This wall parts the wet wok space from the drives in the right tower of a cooking station. Coordinates: y back from the door plane, z up from the floor, x right from the wall's wet face.

- Floor at z 152; rear wall at y 848.8; top at z 1,300. The front edge slopes from (0, 1,040) to (100, 1,300) under the console.
- Tilt bearing collar: Ø60 spigot at (450, 1,067), three M4 on radius 42, the first upward.
- Arm shoulder: Ø60 spigot at (765, 1,234), four M6 on radius 37.5 at 45°.
- Grommets for Ø44 holes at (235, 632) and (793, 605); M6 aerial at (135, 1,251).
- The tall door's free edge stands at x 26.3, below z 1,013.
- Control plate, 18 kg: four Ø19 stays, welded to the wall's dry face at y 336/758, z 209/721.

An 8 mm plate behind the wall takes the bearing loads. Expect water, grease and steam. 300 a year.

Since the plate behind takes the bearing loads, the wall has to seal, stay flat and carry the control plate, about 44 N on each stay. 1.2 mm 304 sheet does that, laser-cut with every hole in one setting.

Both spigot holes are Ø60.5. The half millimetre of play leaves the centring to the heavier parts. Screw holes are plain clearance: 4.5 mm for M4 and 6.6 mm for M6.

The long front edge would be floppy and sharp, so it is folded into a jamb 24 mm wide with a 14 mm return. That leaves 2.3 mm to the door's edge and stiffens 860 mm of free sheet. The return lies close behind the first bend, so the brake needs a gooseneck punch. At the floor the folds end with the sheet. At z 1,012.4 a short relief ends them; above it the sheet runs on flat, along the console's slope.

The model, in FreeCAD:

```python
"""Partition."""

import math
import FreeCAD as App
import Part
from FreeCAD import Vector

DEPTH = 850
Z_FLOOR = 152
Z_LINTEL, Z_KNEE, Y_CROWN, Z_TOP = 1013, 1040, 100, 1300  # right tower
STILE = 22
STILE_DEPTH = 14
SKIN = 1.2
SEAM = 0.6
Y_INNER = DEPTH - SKIN
HOSE_WAY = (235, 632)
WIRE_WAY = (793, 605)
WAY_D = 44
AERIAL_AT = (135, 1251)
POT = (450, 1067)
COLLAR_BOLTS = (42, 3, 90)
SPIGOT_D = 60
LIFT_AT = (765, 1234)
SHOULDER_BOLTS = (37.5, 4, 45)
CLEAR = {3: 3.4, 4: 4.5, 5: 5.5, 6: 6.6, 8: 9, 10: 11}
SIDE = App.Placement(Vector(0, 0, 0), App.Rotation(Vector(1, 1, 1), 120))  # x along y, y along z


def polar(r, angle):
    return r * math.cos(math.radians(angle)), r * math.sin(math.radians(angle))


def circle_of(r, count, first=0, about=(0, 0)):
    spots = [polar(r, first + k * 360 / count) for k in range(count)]
    return [(u + about[0], v + about[1]) for u, v in spots]


def outline(points):
    """A face through corners (u, v), or (u, v, radius) where they are rounded."""
    corners = []
    for k, point in enumerate(points):
        p, before, after = (Vector(q[0], q[1], 0) for q in (point, points[k - 1], points[(k + 1) % len(points)]))
        if len(point) < 3:
            corners.append((p,))
            continue
        a, b = (before - p).normalize(), (after - p).normalize()
        half = a.getAngle(b) / 2
        reach = point[2] / math.tan(half)
        middle = p + (a + b).normalize() * (point[2] / math.sin(half) - point[2])
        corners.append((p + a * reach, middle, p + b * reach))
    edges = []
    for k, corner in enumerate(corners):
        edges.append(Part.LineSegment(corners[k - 1][-1], corner[0]).toShape())
        if len(corner) == 3:
            edges.append(Part.Arc(*corner).toShape())
    return Part.Face(Part.Wire(edges))


def block(x, y, z):
    return Part.makeBox(x[1] - x[0], y[1] - y[0], z[1] - z[0], Vector(x[0], y[0], z[0]))


def holes(spots, d):
    return [Part.makeCylinder(d / 2, 3 * SKIN, Vector(-SKIN, y, z), Vector(1, 0, 0)) for y, z in spots]


def tower_outline(bottom):
    return outline([(0, bottom), (Y_INNER, bottom), (Y_INNER, Z_TOP), (Y_CROWN, Z_TOP, 2 * SKIN), (0, Z_KNEE, 2 * SKIN)])


stile = (Z_FLOOR, Z_LINTEL - SEAM)
wall = tower_outline(Z_FLOOR).extrude(Vector(0, 0, SKIN)).transformed(SIDE.toMatrix())
wall = wall.cut(block((-1, SKIN + 1), (-1, 10), (stile[0] - 1, stile[1])))

# The stile, folded with an inside radius of SKIN
width = STILE + 2
channel = outline([
    (0, 10),
    (0, 0, 2 * SKIN),
    (width, 0, 2 * SKIN),
    (width, STILE_DEPTH),
    (width - SKIN, STILE_DEPTH),
    (width - SKIN, SKIN, SKIN),
    (SKIN, SKIN, SKIN),
    (SKIN, 10),
])
channel.translate(Vector(0, 0, stile[0]))
wall = wall.fuse(channel.extrude(Vector(0, 0, stile[1] - stile[0]))).removeSplitter()

# A relief past the bend beyond the upper end of the stile
wall = wall.cut(block((-1, 2 * STILE), (-1, 3 * SKIN), (stile[1], stile[1] + SKIN)))

cutters = holes([POT, LIFT_AT], SPIGOT_D + 0.5)
cutters += holes(circle_of(*COLLAR_BOLTS, POT), CLEAR[4])
cutters += holes(circle_of(*SHOULDER_BOLTS, LIFT_AT), CLEAR[6])
cutters += holes([HOSE_WAY, WIRE_WAY], WAY_D)
cutters += holes([AERIAL_AT], CLEAR[6])
wall = wall.cut(cutters)

result = wall.removeSplitter()
Part.show(result)
```
